An action camera sits in an open-fronted cradle on a drone's gimbal, with a foam pad pressing it forward from behind. One removable part must keep it in. Datum: the lens axis on the camera's front face, z forward, y up.
- The lens is 24 mm in diameter and stands out 9 mm. The clamp must leave its wide view free.
- The cradle offers one M3 thread at (0, −36.5), 8 mm deep, its face level with the camera's.
- The cradle holds the camera above and below, but is open at the end beside the lens and leaves 8 mm free at the other, so the clamp must also hold the camera sideways.
- A status display begins 28 mm to one side of the lens axis and must stay visible.
- The camera weighs 88 g and may see 12.7 g forward, or 11 N.
- It must not scratch the camera. Light rain and sun.
- 120 a year.

A ring round the lens can locate the camera sideways as well as hold it back, so the clamp is such a ring, with a tail down to the screw.

PA12 is soft enough not to mark the case. At 120 a year printing from nylon powder needs no mould, and the part prints lying flat.

The ring has a 24.6 mm bore, 0.3 mm clear of the lens all round, and is 37 mm outside, which leaves the display free. It is 6 mm high, so it stays 3 mm behind the lens's front and out of its view. Its outer edge has a 2 mm chamfer.

The tail is 4 mm thick and widens from the screw to the full ring. At the screw hole 11 N × 36.5 mm = 402 N mm acts on (8.7 − 3.4) × 4² / 6 = 14 mm³, so 28 MPa, within what PA12 bears. An M3 × 10 screw then has 6 mm in the cradle's thread.

The part in build123d (millimetres):

```python
"""Lens clamp. A ring round the lens whose tail is screwed to the cradle. It lies on the camera's face, z = 0."""

import math
from build123d import *

def sin(degrees):
    return math.sin(math.radians(degrees))


def cos(degrees):
    return math.cos(math.radians(degrees))


UP = (Align.CENTER, Align.CENTER, Align.MIN)
DOWN = (Align.CENTER, Align.CENTER, Align.MAX)
CLEAR_M3 = 3.4
BOND = 0.1  # the tail's corners lie so far inside the ring's edge, so that the two join
CAMERA_SIZE = (66, 24, 48)
LENS_AT = (34, 9)
LENS_D = 24
LUG_H = 7
LUG_Z = -CAMERA_SIZE[2] / 2 - LUG_H / 2
RING_CLAMP_D, RING_CLAMP_H, TAIL_T, TAIL_R = 37, 6, 4, 4


def bore(diameter, places, depth, plane=Plane.XY):
    """Flat-bottomed holes down from a plane, in the part that is being built."""
    for x, y in places:
        with Locations(plane * Pos(x, y)):
            Cylinder(diameter / 2, depth, align=DOWN, mode=Mode.SUBTRACT)


tail = (0, LUG_Z - LENS_AT[1])
slope = math.degrees(math.asin((RING_CLAMP_D / 2 - TAIL_R) / -tail[1]))
with BuildPart() as clamp:
    Cylinder(RING_CLAMP_D / 2, RING_CLAMP_H, align=UP)
    chamfer(clamp.edges().sort_by(Axis.Z)[-1], 2)
    with BuildSketch():
        a, b = (RING_CLAMP_D / 2 - BOND) * Vector(cos(slope), -sin(slope)), Vector(tail) + TAIL_R * Vector(cos(slope), -sin(slope))
        with BuildLine():
            Polyline((-b.X, b.Y), (-a.X, a.Y), a, b)
            ThreePointArc(b, (0, tail[1] - TAIL_R), (-b.X, b.Y))
        make_face()
    extrude(amount=TAIL_T)
    bore(LENS_D + 0.6, [(0, 0)], RING_CLAMP_H, Plane.XY.offset(RING_CLAMP_H))
    bore(CLEAR_M3, [tail], TAIL_T, Plane.XY.offset(TAIL_T))

result = clamp.part
```
